This part closes the connector box at the back of a robot's base and carries what the user plugs in or changes there. From the centre of the box's face, the opening is 164 × 120 mm in a flat land 202 wide and 156 high, with M5 threads at (±93, ±68) and (0, ±68). A heavy-duty connector sits 24 mm above centre; it needs a 108 × 35 cut-out and four M4 screws on 130 × 32. A battery cover, 104 × 54 with four M4 screws on 90 × 40, sits 34 mm below centre, and its holder, 72 × 33, passes inward. An earth lead with an M4 ring ends on the inside. The connector's hood is levered on and off by hand, and the joint must keep out splashes; a 1 mm NBR gasket with the plate's outline and the box's opening lies between plate and land. Yearly need: 400.

Everything here is flat, so one laser-cut sheet does it, with no press tool to pay for at 400 a year. Mild steel is cheap, takes a thread and a clinched stud, and is painted against splashes. The grade listed for the plate, DC01, is cold-rolled and normally ends at 3 mm, so the 4 mm sheet must be ordered as hot-rolled, pickled S235 instead.

The thickness is 4 mm. It gives the M4 screws of connector and battery cover nearly six turns of thread, so no nuts are needed behind, and it keeps the plate stiff over the 136 mm between the side screws.

The outline of 200 × 150 stays inside the land. The battery window is 76 × 38, which leaves at least 2 mm round the holder, and a 21.5 mm web remains between the two windows. The 4 mm hole for the earth stud is at (68, −30), beside the battery cover and still within the box's opening. Six 5.5 mm holes take the fixing screws.

The part in CadQuery (millimetres):

```python
"""Connector plate."""

import cadquery as cq

CLEARANCE = {3: 3.4, 4: 4.5, 5: 5.5, 6: 6.6, 8: 9, 10: 11, 12: 13.5}


def corners(w, h):
    return [(u * w / 2, v * h / 2) for u in (-1, 1) for v in (-1, 1)]


BOX_SPOTS = [*corners(186, 136), (0, 68), (0, -68)]

PANEL = (200, 150)
PANEL_T = 4
SOCKET_V, SOCKET_CUT, SOCKET_SPOTS = 24, (108, 35), corners(130, 32)  # the cut-out of a size 24 B bulkhead housing
DOOR_V = -34
DOOR_CUT = (76, 38)
DOOR_SPOTS = corners(90, 40)
EARTH_SPOT = (68, -30)


def oblong(w, h, v, radius):
    """A block of the panel's thickness with rounded corners, centred at (0, v)."""
    return cq.Workplane("XY").center(0, v).rect(w, h).extrude(PANEL_T).edges("|Z").fillet(radius)


result = (
    oblong(*PANEL, 0, 5)
    .cut(oblong(*SOCKET_CUT, SOCKET_V, 2))
    .cut(oblong(*DOOR_CUT, DOOR_V, 2))
    .faces(">Z")
    .workplane(origin=(0, 0, PANEL_T))
    .pushPoints(BOX_SPOTS)
    .hole(CLEARANCE[5])
    .faces(">Z")
    .workplane(origin=(0, 0, PANEL_T))
    .pushPoints([(u, v + SOCKET_V) for u, v in SOCKET_SPOTS] + [(u, v + DOOR_V) for u, v in DOOR_SPOTS] + [EARTH_SPOT])
    .hole(4)
)
```
